An end door on our slide stainer turns on a pin at its outer side, and the same pin holds the door's friction brake together. The brake is a rubber washer squeezed between a fixed bracket and the door's cheek.

From the outer face of the hood's end panel, the pin passes through:
- end panel, 0 to 8 mm
- bracket, 8 to 16 mm
- rubber washer, 16 to 18.7 mm (3 mm thick when free)
- door cheek, 18.7 to 26.7 mm

All bores are 6 mm. The three plates are acrylic sheet, whose thickness varies. The fitter must still be able to set the squeeze, from inside the hood, until the door stays where it is left.

Door weight and a hand's pull put up to 10 N across the pin at the cheek. The door swings through about 175° at each opening, in water and solvent vapour, at 15 to 40 °C. Plan for 600 a year.

The pin has to be a bearing and an adjustable clamp at once. It is turned from stainless 303, which machines well and withstands the damp vapour.

A 10 mm head, 3 mm high, bears on the end panel. The shank is 5.8 mm and turns freely in the 6 mm bores. Its inner end has an M4 thread 10 mm deep, for a screw and washer that pull the stack together. The screw has a nylon patch, so that the swinging door does not loosen it.

With a plain round head, the pin could not be held while that screw is turned: the patch would drag the pin round with the screw, and the squeeze could not be set. The head therefore has a screwdriver slot across it, 1.2 mm wide and 1.5 mm deep, by which the fitter holds the pin from outside.

The length decides whether the brake works. The stack measures 26.7 mm with the rubber squeezed by a tenth, and the shank is only 24.5 mm. The screw's washer therefore presses on the cheek and not on the pin. The three sheets could be 2.2 mm thin in total before it touched the pin's end. The shank still carries the cheek over 5.5 mm, up to the chamfer at its end.

The thread leaves a wall of 0.9 mm. With 10 N at the cheek's middle, 6.7 mm from the bracket, the stress there is 67 N mm / 14.8 mm³ = 4.5 MPa, which is very low for this steel.

The model, in OpenSCAD:

```openscad
// End pivot. z = 0 is the end panel's outer face; the shank points to -z, into the hood.

$fn = 96;

PIVOT_D = 5.8;
PIVOT_HEAD = 10;
PIVOT_HEAD_H = 3;
PIVOT_SLOT_W = 1.2;
PIVOT_SLOT_DEEP = 1.5;
PIVOT_TAP = 10;
END_PIVOT_L = 24.5;

TAP_D = 4;
TAP_CORE_D = 3.3;
eps = 0.01;

// Blind tapped hole that goes up from the origin, with the core hole 3 deeper.
module tapped(d, core_d, depth) {
    translate([0, 0, -eps]) {
        cylinder(d = d, h = depth + eps);
        cylinder(d = core_d, h = depth + 3 + eps);
    }
}

// A body of revolution about z from corners [diameter, z].
module turned(profile) {
    rotate_extrude()
        polygon(concat(
            [[0, profile[0][1]]],
            [for (p = profile) [p[0] / 2, p[1]]],
            [[0, profile[len(profile) - 1][1]]]
        ));
}

function pivot_profile(length) = [
    [PIVOT_HEAD - 1, PIVOT_HEAD_H],
    [PIVOT_HEAD, PIVOT_HEAD_H - 0.5],
    [PIVOT_HEAD, 0],
    [PIVOT_D, 0],
    [PIVOT_D, 0.3 - length],
    [PIVOT_D - 0.6, -length]
];

module end_pivot(length) {
    difference() {
        turned(pivot_profile(length));
        translate([0, 0, -length])
            tapped(TAP_D, TAP_CORE_D, PIVOT_TAP);
        // Screwdriver slot, to hold the pin while its screw is turned.
        translate([-PIVOT_HEAD, -PIVOT_SLOT_W / 2, PIVOT_HEAD_H - PIVOT_SLOT_DEEP])
            cube([2 * PIVOT_HEAD, PIVOT_SLOT_W, PIVOT_SLOT_DEEP + eps]);
    }
}

end_pivot(END_PIVOT_L);
```
